First gear on the motor of a toy car. Take z from 2.6 mm in front of the motor can's face, pointing away from the motor.

The motor's shaft is 2.0 mm, knurled, and ends at z 6.9. The motor's nose ends 1 mm behind z 0. The gear drives a plastic wheel with 30 teeth, module 0.5, 20° pressure angle, profile shift −0.4. That wheel is 3 mm wide, from z 0.7 to 3.7, and its axis is 9.8 mm away. It must turn at 4,500 rpm when the motor turns at 15,000. The case wall stands at z 13.5.

The motor gives at most 4.1 mN m. The gear is pushed on with a hand press that has no depth gauge, and must end in the right place every time. It runs in grease. 400,000 a year.

15,000 to 4,500 rpm against 30 teeth means 9 teeth. So few would be badly undercut, so the profile is shifted out by 0.4, which matches the wheel's −0.4 and leaves the centre distance alone.

The tooth force is 4.1 / 2.25 = 1.8 N, only a few MPa over a 3 mm face, so a moulded gear will do. I choose nylon, PA6, because the part lives on a press fit and nylon stretches without cracking. The bore is 1.94 mm on the 2.0 mm shaft, with 0.78 mm of wall left under the tooth roots.

The teeth are 4.2 mm long and overlap the wheel by 0.5 mm or more at each end. A 3.4 mm hub carries the bore on to the end of the shaft for more grip. There a 0.8 mm cap stops on the shaft's end, so the press needs no gauge. A 1 mm hole in the cap lets the air out.

The model, in CadQuery:

```python
"""Pinion."""

import math
import cadquery as cq

RIB_DRAFT = 0.6
MODULE, PRESSURE_ANGLE, SHIFT, BACKLASH = 0.5, 20, 0.4, 0.04
PINION_TEETH = 9
PINION_X, PINION_W, PINION_BORE, PINION_HUB_D, PINION_CAP = 31.0, 4.2, 1.94, 3.4, 0.8  # its cap stops on the end of the motor's shaft
MOTOR_X = 28.4
SHAFT_L = 9.5


def gear_outline(teeth):
    """Involute teeth, shifted out."""
    angle = math.radians(PRESSURE_ANGLE)
    pitch = MODULE * teeth / 2
    base, root, tip = pitch * math.cos(angle), pitch + MODULE * (SHIFT - 1.4), MODULE * (teeth / 2 + 0.85 + SHIFT)
    foot = max(base, root)
    flank = (3 * foot + 2 * tip) / 5

    def involute(a):
        return math.tan(a) - a

    def half_tooth(r):
        thickness = MODULE * (math.pi / 2 + 2 * SHIFT * math.tan(angle)) - BACKLASH
        return thickness / (2 * pitch) + involute(angle) - involute(math.acos(min(base / r, 1)))

    outline = cq.Workplane("XY")
    for k in range(teeth):
        middle = k * 2 * math.pi / teeth

        def on(r, side):
            a = middle + side * half_tooth(r)
            return r * math.cos(a), r * math.sin(a)

        outline = outline.lineTo(*on(root, -1)) if k else outline.moveTo(*on(root, -1))
        outline = (
            outline.lineTo(*on(foot, -1))
            .threePointArc(on(flank, -1), on(tip, -1))
            .lineTo(*on(tip, 1))
            .threePointArc(on(flank, 1), on(foot, 1))
            .lineTo(*on(root, 1))
        )
    return outline.close()


SHAFT_END = MOTOR_X + SHAFT_L - PINION_X

hub = (
    cq.Workplane("XY", origin=(0, 0, PINION_W))
    .circle(PINION_HUB_D / 2)
    .extrude(SHAFT_END + PINION_CAP - PINION_W, taper=RIB_DRAFT)
)
bore = cq.Workplane("XY").circle(PINION_BORE / 2).extrude(SHAFT_END)
lead_in = cq.Workplane("XY").circle(PINION_BORE / 2 + 0.3).extrude(0.4, taper=45)
vent = cq.Workplane("XY").circle(0.5).extrude(SHAFT_END + PINION_CAP)

result = (
    gear_outline(PINION_TEETH)
    .extrude(PINION_W)
    .union(hub)
    .cut(bore)
    .cut(lead_in)
    .cut(vent)
)
```
